Forty times a year we need the plate that closes the rear of a small tracked carrier's hull, joining two guide tubes (60 wide, 120 high, 4.5 wall, centres 235 mm either side of the middle and 162 mm above ground) to a deck whose underside is at 300 mm. Through it, a 50 × 110 mm slider must enter each tube, after which a cover 110 mm high, reaching 81 mm inboard and 38 mm outboard of the tube's centre, is held by two M8 × 25 screws 65 mm inboard, 35 mm above and below centre; the cover is 12.7 mm thick and presses forward with up to 9.4 kN from the track's spring, whose rod pulls 30 mm above the tube's centre. A 30 mm square step bar is joined across the rear face at 233 mm height and brings 245 N m when someone stands on it, and nothing may hang lower than 80 mm.

The plate is a flat frame round two openings, so I laser cut it from 9.53 mm S235, weld it in and powder coat it. The thickness gives the M8 screws more than one diameter of thread, so no nuts have to be held inside the hull.

Each window is 52 × 112 mm. That is 1 mm clear of the slider all round and 0.5 mm larger per side than the tube's bore, so no edge catches the slider on its way in. The step bar's underside is at 218 mm, only 1 mm above the slider and the cover, so a weld bead there would stop both. Its lower edge is therefore welded only within 150 mm of the middle, between the covers, and its upper edge right across the plate.

The cover is lower than the window, so it bears only beside it. I therefore run the plate out to 273 mm from the middle, 8 mm past the tubes. This leaves a 12 mm strip outboard: half of 9.4 kN on 12 × 110 mm is under 4 MPa on average. As the rod pulls 30 mm above centre, only the upper 75 mm bears, with a peak of 10 MPa at the top, which is still little for S235. The lower edge sits 8 mm below the tubes, at 94 mm, which leaves a ledge for the weld.

The step's moment is worst across the windows, where 442 mm of width remain: 245 N m / 6,690 mm³ = 37 MPa.

The model, in FreeCAD:

```python
"""Rear plate. The sliders go in through its windows.

Drawn lying flat: x runs to the left from the hull's middle, y up from the ground, z forward from the rear face.
"""

import FreeCAD as App
import Part
from FreeCAD import Vector

SIDES = (-1, 1)
HEAVY = 9.53
BEAM_TUBE = (60, 120, 4.5, 9)
BELT_T = 20
LUG_H = 16
WHEEL_D = 212
WHEEL_Z = BELT_T + LUG_H + WHEEL_D / 2
HULL_Y = 265
HULL_TOP = 300
BEAM_Y = HULL_Y - BEAM_TUBE[0] / 2
BEAM_LOW = WHEEL_Z - 40
BEAM_Z = BEAM_LOW + BEAM_TUBE[1] / 2
SLIDER = (50, 110, 5)
SPRING_BOLTS = (65, 35)


def block(x0, x1, y0, y1, z0, z1, r):
    """A box between limits; r rounds its edges along z."""
    box = Part.makeBox(x1 - x0, y1 - y0, z1 - z0, Vector(x0, y0, z0))
    return box.makeFillet(r, [e for e in box.Edges if abs(e.tangentAt(e.FirstParameter).z) > 0.9])


def plate(x0, x1, y0, y1, t, holes):
    """A flat plate on z = 0 with round holes, given as (diameter, x, y)."""
    part = Part.makeBox(x1 - x0, y1 - y0, t, Vector(x0, y0, 0))
    return part.cut([Part.makeCylinder(d / 2, t + 2, Vector(x, y, -1)) for d, x, y in holes])


SPRING_HOLES = [(side * (BEAM_Y - SPRING_BOLTS[0]), BEAM_Z + way * SPRING_BOLTS[1]) for side in SIDES for way in SIDES]

w, h = SLIDER[0] / 2 + 1, SLIDER[1] / 2 + 1
part = plate(-HULL_Y - 8, HULL_Y + 8, BEAM_LOW - 8, HULL_TOP, HEAVY, [(8, *p) for p in SPRING_HOLES])
for side in SIDES:
    part = part.cut(block(side * BEAM_Y - w, side * BEAM_Y + w, BEAM_Z - h, BEAM_Z + h, -1, HEAVY + 1, SLIDER[2]))

result = part
Part.show(result)
```
